Electricians connect up to four 750 kcmil cables, 25.3 mm over the conductor, to each terminal of a 1,000 A transfer switch, and must be able to clamp them from the front; 3,600 terminals are needed a year. Each one is bolted flat on the end of a 10 mm thick copper bar, at least 60 mm wide, by two M12 bolts, 16 and 60.45 mm from the bar's end, and the cables leave in the bar's direction. Phases stand at 100 mm pitch with at least 25.4 mm of air between terminals, a brace behind ties three neighbours together with an M10 bolt 18 mm beyond the bar's end against 6 kN in a fault, and a control wire needs an M4 screw, either beside the M12 bolts or, where these are covered, at the top.

Four bores in a row would be about 140 mm wide, and the phases allow 100 - 25.4 = 74.6 mm. So the cables sit in two tiers of two, and the lug is 72 mm wide. The stepped profile is the same across that width, so one aluminium extrusion is sawn into slices, drilled and tinned; 3,600 a year pay for the die.

The 26 mm bores lie 34 mm apart, with 8 mm of metal between them. Each cable has an M20 screw from the front. The upper bores start 58 mm above the sole and the lower block ends at 46 mm, so the upper cables pass over the lower screws even where these stand proud.

Across a bolt hole the tongue keeps (72 - 14.3) x 12 = 692 mm², or 1.4 A/mm². The brace's bolt reaches 19 mm into its thread, which bears 6 kN with 6,000 / (10 x 19) = 32 MPa on average.

CAD program (OpenSCAD, mm):

```openscad
// Lug. NEMA two-hole tongue on z = 0, and two tiers of two cables beyond the bar's end at x = 0.

$fn = 96;
eps = 0.01;

COARSE = [[3, 0.5], [4, 0.7], [5, 0.8], [6, 1], [8, 1.25], [10, 1.5], [12, 1.75], [20, 2.5]];

// NEMA two-hole pad
NEMA_HOLE = 14.3;
NEMA_EDGE = 16;
NEMA_PITCH = 44.45;
NEMA_HOLES = [NEMA_EDGE, NEMA_EDGE + NEMA_PITCH];

SENSE_AT = [-NEMA_EDGE - NEMA_PITCH / 2, 14];
TOP_SENSE_AT = [26, 0];
TOP_SENSE_L = 10;

LUG_W = 72;
LUG_TONGUE = 76;
LUG_T = 12;
LUG_STEP = 32;
LUG_BORE = 26;
LUG_DEPTH = 38;
LUG_PITCH = 34;
LUG_SCREW = 20;
LUG_TIERS = [[71, 100], [17, 46]];  // height of the bores and of the top; the upper cables pass over the lower screws

BRACE_AT = 18;
BRACE_THREAD = 10;
BRACE_THREAD_L = 22;
TAP_RUNOUT = 6;

function unit(v) = v / norm(v);

// The arc that rounds a square corner p between its neighbours a and b.
function corner(a, p, b, r, steps = $fn / 4) =
    let (u = unit(a - p), v = unit(b - p))
    [for (i = [0 : steps])
        let (t = 90 * i / steps)
        p + r * (u + v) - r * (v * cos(t) + u * sin(t))];

// A polygon with square corners; the third number at a corner is its radius.
module outline(points) {
    n = len(points);
    xy = [for (p = points) [p.x, p.y]];
    polygon([for (i = [0 : n - 1])
        each corner(xy[(i + n - 1) % n], xy[i], xy[(i + 1) % n], points[i][2])]);
}

// The extrusion, as [x, z, radius].
module lug_section() {
    high = LUG_TIERS[0][1];
    low = LUG_TIERS[1][1];
    outline([
        [-LUG_TONGUE, 0, 1],
        [2 * LUG_STEP, 0, 2],
        [2 * LUG_STEP, low, 3],
        [LUG_STEP, low, 1],
        [LUG_STEP, high, 3],
        [0, high, 3],
        [0, LUG_T, 1],
        [-LUG_TONGUE, LUG_T, 1]
    ]);
}

module tongue_hole(d) {
    translate([0, 0, -eps]) cylinder(d = d, h = LUG_T + 2 * eps);
}

// A thread and its tap drill, reaching to both sides of the face they start from.
module threaded_hole(d, length) {
    cylinder(d = d, h = 2 * length, center = true);
    cylinder(d = d - lookup(d, COARSE), h = 2 * length + TAP_RUNOUT, center = true);
}

module lug() {
    difference() {
        rotate([90, 0, 0])
            linear_extrude(LUG_W, center = true)
                lug_section();

        for (tier = [0, 1], s = [-1, 1]) {
            bore = LUG_TIERS[tier][0];
            top = LUG_TIERS[tier][1];
            translate([(tier + 1) * LUG_STEP - LUG_DEPTH, s * LUG_PITCH / 2, bore])
                rotate([90, 0, 90])
                    cylinder(d = LUG_BORE, h = LUG_DEPTH + eps);
            translate([(tier + 0.5) * LUG_STEP, s * LUG_PITCH / 2, bore])
                cylinder(d = LUG_SCREW, h = top - bore + eps);
        }

        for (u = NEMA_HOLES)
            translate([-u, 0]) tongue_hole(NEMA_HOLE);
        translate(SENSE_AT) tongue_hole(4);  // M4, for a control wire

        // for a control wire where the tongue is covered, and for the brace
        translate([TOP_SENSE_AT.x, TOP_SENSE_AT.y, LUG_TIERS[0][1]])
            threaded_hole(4, TOP_SENSE_L);
        translate([BRACE_AT, 0, 0])
            threaded_hole(BRACE_THREAD, BRACE_THREAD_L);
    }
}

lug();
```
